- Holds a frameless motor's stator and front bearing in line with a strain-wave gear, and passes on the motor's heat.
- Datum: its face on the gear, z = 0, positive toward the rear.
- Gear: 67 mm pilot standing 4.5 mm into the casing, with four M3 threads at 43 mm radius, at ±30° and ±150°.
- Bearing 42 mm outside, from z = 10 to 17. Its retainer, a 62 mm disc with three M3 screws at 27 mm radius, holds the shaft's seal and needs a face at z = 7.8.
- Stator 80 × 16 mm from z = 23; windings stand out 4 mm at each end.
- Rear cover: 80 mm pilot, face at z = 45, M3 screws at 43 mm radius, at ±19°, ±60°, ±90° and ±120°.
- Nine housing ribs, 5 mm wide and bored to 92 mm, stand round one half of it as far as z = 27.
- Motor torque 2.4 N m peak; thrust 280 N.
- Grease in front must stay there.
- 1,800 a year.

The shaft must run true to the gear, so the gear's pilot bore and the bearing seat are turned in one chucking. 6061 machines well and conducts heat.

The outside is 91.8 mm, 0.1 mm clear of the ribs on the radius. The gear's pilot centres the casing, and thermal paste can fill that gap.

A 10 mm web separates grease from motor. The retainer's threads are blind and leave over 1 mm of metal beneath the drill points. An O-ring groove in the pilot bore, and a 1.2 mm chamfer at the bearing for a second ring, close the ways past the gear's pilot and round the retainer; the retainer's own seal closes the one along the shaft. A 1 mm lip stops the bearing.

The stator is bonded into an 80 mm bore against a small shoulder, with a pocket in front for its windings. The 5.9 mm wall round it takes the screws from the rear. Beside the four long through holes it is down to 1.2 mm, which I accept for screws that only clamp.

The part in CadQuery (millimetres):

```python
"""Large motor casing. Its face on the gear, the brief's z = 0, is drawn at z = 53; the rear is toward +z."""

import math
import cadquery as cq

PITCH = {2: 0.4, 2.5: 0.45, 3: 0.5, 4: 0.7, 5: 0.8, 6: 1, 8: 1.25}
CLEAR = {2: 2.4, 2.5: 2.9, 3: 3.4, 4: 4.5, 6: 6.6, 8: 9}
DRILL_POINT = 0.3  # of the diameter
PRESS = 0.005
LEAD_IN = 0.5

gear_r, spline, spline_pilot = 46, (32, 43, 53), 33.5
ring_at, ring_width, ring_deep = 2, 1.3, 0.8
nose_chamfer = 1.2
front_at = 63
front_bore, front_outside, front_width = 30, 42, 7
stator, casing_end = (25, 40, 76, 92), 98

# Screws: d, length, r, count, start, seat, mirrored
casing_screws = (3, 55, 43, 2, 30, 102, True)
retainer_screws = (3, 10, 27, 3, 90, 57, False)
cover_screws = (3, 10, 43, 2, 90, 102, False)
studs = (3, 10, 43, 2, 60, 102, True)
sink_screws = (3, 40, 43, 1, 19, 131.6, True)
CASING_GAP = 0.1  # the gear's pilots centre the motor, so the housing stays clear of it


def bevelled(profile):
    """The corners of a turned profile of (radius, height) points; a third number chamfers that corner."""
    points = []
    for before, corner, after in zip(profile[-1:] + profile, profile, profile[1:] + profile[:1]):
        for other in (before, after) if len(corner) > 2 else ():
            share = corner[2] / math.dist(corner[:2], other[:2])
            points.append(tuple(c + (o - c) * share for c, o in zip(corner[:2], other)))
        if len(corner) == 2:
            points.append(corner)
    return points


def turned(profile):
    return cq.Workplane("XZ").polyline(bevelled(profile)).close().revolve(360, (0, 0, 0), (0, 1, 0))


def pilot_depth(d, depth):
    return depth + 2 * PITCH[d]


def tapped(d, depth):
    """A blind thread from z = 0 downward."""
    core, deep = (d - PITCH[d]) / 2, pilot_depth(d, depth)
    return turned([(0, 0), (d / 2, 0), (d / 2, -depth), (core, -depth), (core, -deep), (0, -deep - 2 * DRILL_POINT * core)])


def thread_depth(screws, face):
    """How deep a thread goes below the face that these screws enter."""
    d, length, r, count, start, seat, mirrored = screws
    return length - abs(seat - face) + 2 * PITCH[d]


def circle_of(screws):
    """The places of a circle of screws."""
    d, length, r, count, start, seat, mirrored = screws
    angles = [math.radians(side * (start + 360 * k / count)) for k in range(count) for side in (1, -1)[:1 + mirrored]]
    return [(r * math.cos(angle), r * math.sin(angle)) for angle in angles]


# The radius to which casing and retainer cover the front bearing's outer ring, and the height of the casing's face
lip, wall = (front_bore + front_outside) / 4 + 1, front_at - 1 - nose_chamfer

# The groove round the pilot of the circular spline
floor = spline_pilot + ring_deep
groove_start = spline[2] + ring_at
groove_end = groove_start + ring_width

# The pilot for the circular spline and the bearing's seat are bored in one chucking
start, outside = spline[2], gear_r - CASING_GAP
seat, bearing, shoulder = stator[1], front_outside / 2 - PRESS, front_at + front_width
casing = turned([
    (spline_pilot, start, LEAD_IN), (outside, start, LEAD_IN), (outside, casing_end, 0.3), (seat, casing_end, 0.3),
    (seat, stator[2]), (seat - 1, stator[2]), (seat - 1, shoulder + 1), (lip, shoulder + 1), (lip, shoulder),
    (bearing, shoulder), (bearing, wall, nose_chamfer), (spline_pilot, wall),
    (spline_pilot, groove_end), (floor, groove_end), (floor, groove_start), (spline_pilot, groove_start),
])

casing = casing.cut(
    cq.Workplane("XY", origin=(0, 0, start))
    .pushPoints(circle_of(casing_screws))
    .circle(CLEAR[casing_screws[0]] / 2)
    .extrude(casing_end - start)
)

thread = tapped(retainer_screws[0], thread_depth(retainer_screws, wall)).rotate((0, 0, 0), (1, 0, 0), 180)
for x, y in circle_of(retainer_screws):
    casing = casing.cut(thread.translate((x, y, wall)))

# What passes through the end cover into threads in the casing's rim: its own screws, the studs of the board's standoffs, and the heat sink's screws
for screws in (cover_screws, studs, sink_screws):
    thread = tapped(screws[0], thread_depth(screws, casing_end))
    for x, y in circle_of(screws):
        casing = casing.cut(thread.translate((x, y, casing_end)))

result = casing
```
